The upper shelf of our camera cart is open along the front, and we need the wall that closes it. It must swing outward and hang down, so that a camera can slide on. Measure from the centre of the shelf's underside, x along the front.

The end walls' outer faces are at x = ±395 and the rim is at z = 73. Three butt hinges at x = 0 and ±300 have their axis at y = −274, z = 1, with knuckles of 2.7 mm radius. Their flaps bear on the panel at y = −272.5, with M4 holes at z = 14.5 (22.5 either side) and 16.5 (centre). Each end wall has a 7 mm hole at y = −260, z = 51 for the 6 mm pin of a pull-knob plunger, which clinches into a 9 mm seat in 2.5 mm sheet.

Two accessory plates go at x = ±210, z = 38: bosses 99.4 × 27.4, M5 screws 120 apart. Cables and straps pass through. 500 a year, outdoor use.

The pins must enter the end walls from outside, so the panel needs a surface beyond each end. I fold a tab back at both ends of a 2.5 mm 5052-H32 sheet. The tabs' inner faces are at x = ±396, 1 mm clear of the walls, so the panel swings without rubbing. Each tab carries its plunger at z = 51.

The lower edge is at z = 4.3, which is 3.3 mm above the hinge axis and clears the knuckles' 2.7 mm radius. The lower corners are cut off at 45°. The top edge is level with the rim.

Two 100 × 28 mm windows take the accessory plates. Two 32 mm holes and a waisted slot in the middle pass cables and straps.

It is laser cut, folded twice and powder coated, with no special tools. The plunger seats are cut undersize and drilled, since a clinched shank needs an accurate hole.

The model, in CadQuery:

```python
"""Drop panel."""

import math

import cadquery as cq

LENGTH = 790
WIDTH = 550
WALL = 73
T, BEND_R = 2.5, 2.5  # sheet thickness and inside bend radius
EDGE = T + BEND_R
END = LENGTH / 2
SIDE = WIDTH / 2
TAB = 28
RELIEF = 10
TAB_Y = SIDE - 15
CABLE_D, CABLE_X, CABLE_Z = 32, 315, 48
STRAP_L, STRAP_W, STRAP_HEAD, STRAP_NECK = 132, 14, (54, 16.5), 43
M4 = 4.5
M5 = 5.5
PLATE_X, PLATE_Z, PLATE_SCREWS, WINDOW = 210, 38, 120, (100, 28)
HINGE_X = (-300, 0, 300)
LEAF_T = 1.2
KNUCKLE_R = 2.7
HINGE_GAP = 3.3
HINGE_HOLES = [(-22.5, 13.5), (0, 15.5), (22.5, 13.5)]
HINGE_Z = T + LEAF_T - KNUCKLE_R
PANEL_TAB_X, PANEL_TAB_Z, LATCH_Z = END + 1, 35, 51  # the panel's tabs swing clear of the end walls
PLUNGER_SEAT = 9


def mirrored(half):
    """An outline that is symmetric about its y axis, from its right half."""
    return half + [(-x, y) for x, y in reversed(half)]


def strap_slot():
    x, y = STRAP_HEAD
    return (
        cq.Workplane("XZ", origin=(0, T - SIDE, CABLE_Z))
        .moveTo(-STRAP_NECK, STRAP_W / 2)
        .lineTo(STRAP_NECK, STRAP_W / 2)
        .lineTo(x, y)
        .threePointArc((STRAP_L / 2, 0), (x, -y))
        .lineTo(STRAP_NECK, -STRAP_W / 2)
        .lineTo(-STRAP_NECK, -STRAP_W / 2)
        .lineTo(-x, -y)
        .threePointArc((-STRAP_L / 2, 0), (-x, y))
        .close()
        .extrude(T)
        .edges("|Y")
        .fillet(2)
    )


def tab():
    """The right-hand tab with its bend, which wraps round the end wall."""
    reach, bend_y = PANEL_TAB_X - BEND_R, EDGE - SIDE
    c = math.sqrt(0.5)
    latch_hole = (
        cq.Workplane("YZ", origin=(reach, -TAB_Y, LATCH_Z))
        .circle(PLUNGER_SEAT / 2)
        .extrude(2 * EDGE)
    )
    return (
        cq.Workplane("XY", origin=(0, 0, PANEL_TAB_Z))
        .moveTo(reach, -SIDE)
        .threePointArc((reach + EDGE * c, bend_y - EDGE * c), (reach + EDGE, bend_y))
        .lineTo(reach + EDGE, TAB - SIDE)
        .lineTo(PANEL_TAB_X, TAB - SIDE)
        .lineTo(PANEL_TAB_X, bend_y)
        .threePointArc((reach + BEND_R * c, bend_y - BEND_R * c), (reach, T - SIDE))
        .close()
        .extrude(WALL - PANEL_TAB_Z)
        .faces(">Y")
        .edges("|X")
        .fillet(2)
        .cut(latch_hole)
    )


low, half = HINGE_Z + HINGE_GAP, PANEL_TAB_X - BEND_R
outline = [(half - RELIEF, low), (half, low + RELIEF), (half, WALL)]
holes = [(x + dx, HINGE_Z + dz) for x in HINGE_X for dx, dz in HINGE_HOLES]
windows = [(-PLATE_X, PLATE_Z), (PLATE_X, PLATE_Z)]
screws = [(x + s * PLATE_SCREWS / 2, z) for x, z in windows for s in (-1, 1)]

wall = (
    cq.Workplane("XZ", origin=(0, T - SIDE, 0))
    .polyline(mirrored(outline))
    .close()
    .extrude(T)
    .pushPoints([(-CABLE_X, CABLE_Z), (CABLE_X, CABLE_Z)])
    .circle(CABLE_D / 2)
    .cutThruAll()
    .pushPoints(windows)
    .slot2D(*WINDOW)
    .cutThruAll()
    .pushPoints(screws)
    .circle(M5 / 2)
    .cutThruAll()
    .pushPoints(holes)
    .circle(M4 / 2)
    .cutThruAll()
    .cut(strap_slot())
)

right_tab = tab()
result = wall.union(right_tab).union(right_tab.mirror("YZ"))
```
